- Presses on a steel ball inside a tube, so that friction holds a mirror monitor where the driver leaves it.
- Datum: the ball's centre, with Z along the tube toward its middle; mm.
- Ball: 15 diameter, hardened steel, greased; it swivels 22 degrees each way.
- Tube: bore 16.05, unmachined steel.
- Spring: 13.6 outside, 2.5 wire; its end stands at Z 7 and pushes with 440 N.
- The same arrangement faces this one from the tube's other end, 33 away, so nothing may pass Z 16.
- It must follow the ball by up to 1 as the joint wears, and must not jam or tip.
- -20 to 80 C.
- 60,000 a year.

Acetal slides well on steel and can be moulded to a ball's shape, so the cup needs no machining. Its spherical seat runs from Z 2 to about Z 6, round an 8.6 mm bore.

A short cup could tip under the spring. So a skirt carries on past the spring's seat to Z 14 and guides 12 mm of length. With 0.15 mm of play a side, its far end lets the cup rock by only 0.15 / 14, or 0.6 degrees. The play also covers heat: at 80 C the cup grows by about 0.1 mm in diameter, out of 0.3 mm.

The spring sits in a 13.9 mm pocket, which centres it and leaves a skirt wall of 0.9 mm. Draft would spoil the guiding, so two side slides form the outside straight. Flats 0.1 mm deep on two sides keep the slides' seams and the gate's mark off the tube.

The model, in FreeCAD:

```python
"""Ball cup. The ball's centre is the origin; the spring bears at Z = CUP_SEAT, inside a straight skirt that keeps the cup from rocking."""

import FreeCAD as App
import Part
from FreeCAD import Vector

TUBE_D = 19.05
TUBE_WALL = 1.5
BALL_D = 15
CUP_PLAY, CUP_RIM, CUP_SEAT, CUP_SKIRT, CUP_BORE, CUP_FLAT = 0.15, 2, 7, 7, 8.6, 0.1
JOINT_SPRING_D = 13.6


def turned(*points):
    """A polygon of (radius, z), revolved about Z."""
    outline = [Vector(x, 0, z) for x, z in points]
    face = Part.Face(Part.makePolygon(outline + outline[:1]))
    return face.revolve(Vector(0, 0, 0), Vector(0, 0, 1), 360)


r, pocket, top = TUBE_D / 2 - TUBE_WALL - CUP_PLAY, JOINT_SPRING_D / 2 + 0.15, CUP_SEAT + CUP_SKIRT
cup = turned((CUP_BORE / 2 - 0.1, CUP_RIM), (r, CUP_RIM), (r, top), (pocket + 0.1, top), (pocket, CUP_SEAT), (CUP_BORE / 2, CUP_SEAT))
cup = cup.cut(Part.makeSphere(BALL_D / 2))

# flats keep the gate and the mould's seams off the tube
flat = r - CUP_FLAT
cup = cup.common(Part.makeBox(2 * flat, TUBE_D, top, Vector(-flat, -TUBE_D / 2, 0)))

result = cup
Part.show(result)
```
